This wall closes one end of a field robot's electronics box. Datum: outer face, middle of the width, box underside; x across, h up, y outward.

- Hood: inner sides at x ±379, roof's underside at h 217. Its ears lie on the outer face, with M6 screws at (±363, 58) and (±363, 184).
- Leg frames: M6 screws at (±217, 32) and (±261, 32). Their flanges bear on the panel's underside at h 0, held by the floor's screws at y -25.
- Floor: underside at h 3. M6 screws come up at y -35, x 0 and ±239, and at y -25, x ±110, ±180, ±286 and ±356.
- Three see-through panes lie inside. 4 mm rivets: (±322, 194), (±250, 140), (±172, 90), (±174, 48), (0, 41), (±74, 41), (0, 198), (±187, 198), (±232, 198).
- A 600 N sideways knock at a wheel arrives through the leg frames.
- Dust and spray outdoors. Foam strips behind the panel's side edges close the corners; sealant closes the roof seam and beds the panes.
- Ten a year.

The panel joins a hood, a floor and two leg frames, so it needs flat faces in three directions. One folded sheet gives them without welding. I use 3.04 mm 5052-H32, which bends well and stands weather; laser cutting needs no tool for ten a year.

The foot turns back 50 mm under the floor and holds eleven clearance holes. The top flange turns back 30 mm under the roof. Both end at x ±366. The ear screws at ±363 need 8.7 mm holes for clinch nuts, which would break through that edge, so wings widen the face to ±374. They still clear the hood's sides by 5 mm.

Eight clinch nuts let all ear and leg frame screws go in from outside. Three windows leave diagonal webs about 42 mm wide, which hold two rivets each and brace the face against side load. The foot's bend has a 12 mm inner radius, the top's 4 mm.

CAD program (FreeCAD, mm):

```python
"""End panel."""

import math
import FreeCAD as App
import Part
from FreeCAD import Vector

T = 3.04  # sheet of the box and the frames
BEND_R, SOFT_R = 4, 12  # inner radii: flanges, and the box's round edges
EDGE_BREAK = 0.3  # chamfer on the cut edges of the outline and the windows
M6_CLEAR = 6.6
CLINCH_HOLE = 8.7
SIDES = (1, -1)  # right, left; or front, rear
HALF_L = 515
BOX_H = 220
SKIRT_H = 20
EAR_LEVELS = (58, 184)
EAR_SCREWS = [(s * 363, h) for s in SIDES for h in EAR_LEVELS]
END_HALF, END_WING, END_FOOT, END_TOP = 366, 374, 50, 30
TAB_X = 239
TAB_SCREWS = [(s * (TAB_X + d), 32) for s in SIDES for d in (-22, 22)]
SILL_SCREWS, SILL_Y = (-TAB_X, 0, TAB_X), 480
FLANGE_BAR_X = (145, 321)
FLANGE_BAR_Y = 494
FLANGE_PITCH = 70
FLANGE_HOLES = [(s * FLANGE_PITCH / 2, -4) for s in SIDES]
FLANGE_SCREWS = [(s * x + u, FLANGE_BAR_Y + v) for s in SIDES for x in FLANGE_BAR_X for u, v in FLANGE_HOLES]
FOOT_HOLES = [(x, SILL_Y) for x in SILL_SCREWS] + FLANGE_SCREWS
CORNER_WINDOW = [(347, 53, 10), (347, 188, 14), (188, 78, 14), (188, 53, 10)]
NAME_WINDOW = [(73, 51, 6), (234, 161, 14), (234, 188, 14)]
RIVET_HOLE = 4.1
CORNER_RIVETS = [(250, 140), (172, 90), (174, 48), (322, 194)]
NAME_RIVETS = [(0, 41), (0, 198), *[(s * x, h) for s in SIDES for x, h in ((74, 41), (187, 198), (232, 198))]]


def rounded(corners):
    """A face through corners (u, v) or (u, v, radius)."""
    ends = []
    for before, here, after in zip([corners[-1], *corners], corners, [*corners[1:], corners[0]]):
        p, r = Vector(*here[:2]), here[2] if len(here) > 2 else 0
        if not r:
            ends.append((p,))
            continue
        a, b = (Vector(*before[:2]) - p).normalize(), (Vector(*after[:2]) - p).normalize()
        half = a.getAngle(b) / 2
        middle = (a + b).normalize()
        ends.append((p + a * (r / math.tan(half)), p + middle * (r / math.sin(half) - r), p + b * (r / math.tan(half))))
    edges = []
    for a, b in zip(ends, [*ends[1:], ends[0]]):
        if len(a) > 1:
            edges.append(Part.Arc(*a).toShape())
        edges.append(Part.LineSegment(a[-1], b[0]).toShape())
    return Part.Face(Part.Wire(edges))


def flipped(corners):
    return [(-c[0], *c[1:]) for c in reversed(corners)]


def mirrored(corners):
    return [*corners, *flipped(corners)]


def upright(corners):
    """A plate as thick as the sheet, in the wall of the panel; corners are (x, z) or (x, z, radius)."""
    return rounded(corners).rotated(Vector(0, 0, 0), Vector(1, 0, 0), 90).extrude(Vector(0, -T, 0))


def wall_holes(d, points):
    return [Part.makeCylinder(d / 2, T, Vector(x, 0, z), Vector(0, -1, 0)) for x, z in points]


# Section of bent sheet, as (y, z) or (y, z, radius)
top = BOX_H - T
section = rounded([
    (-END_FOOT, 0),
    (0, 0, SOFT_R + T),
    (0, top, BEND_R + T),
    (-END_TOP, top),
    (-END_TOP, top - T),
    (-T, top - T, BEND_R),
    (-T, T, SOFT_R),
    (-END_FOOT, T),
])
section.Placement = App.Placement(Vector(-END_HALF, 0, 0), App.Rotation(Vector(1, 1, 1), 120))
panel = section.extrude(Vector(2 * END_HALF, 0, 0))

wings = upright([
    (-END_WING, SKIRT_H, 4),
    (END_WING, SKIRT_H, 4),
    (END_WING, BOX_H - 15, 4),
    (-END_WING, BOX_H - 15, 4),
])
panel = panel.fuse(wings).removeSplitter()

cuts = [upright(CORNER_WINDOW), upright(flipped(CORNER_WINDOW)), upright(mirrored(NAME_WINDOW))]
cuts += wall_holes(RIVET_HOLE, mirrored(CORNER_RIVETS) + NAME_RIVETS)
cuts += wall_holes(CLINCH_HOLE, EAR_SCREWS + TAB_SCREWS)
cuts += [Part.makeCylinder(M6_CLEAR / 2, T, Vector(x, y - HALF_L, 0)) for x, y in FOOT_HOLES]
panel = panel.cut(cuts).removeSplitter()


def is_bend_line(edge):
    """Full-length edges are bend lines, except at the free ends of the flanges."""
    return edge.Length > 2 * END_HALF - 1 and edge.CenterOfMass.y > -SOFT_R - 2 * T


# Breaks the outline and the windows, on both faces
outline = [e for e in panel.Edges if not e.isClosed() and abs(e.Length - T) > 0.01 and not is_bend_line(e)]
result = panel.makeChamfer(EDGE_BREAK, outline)
Part.show(result)
```
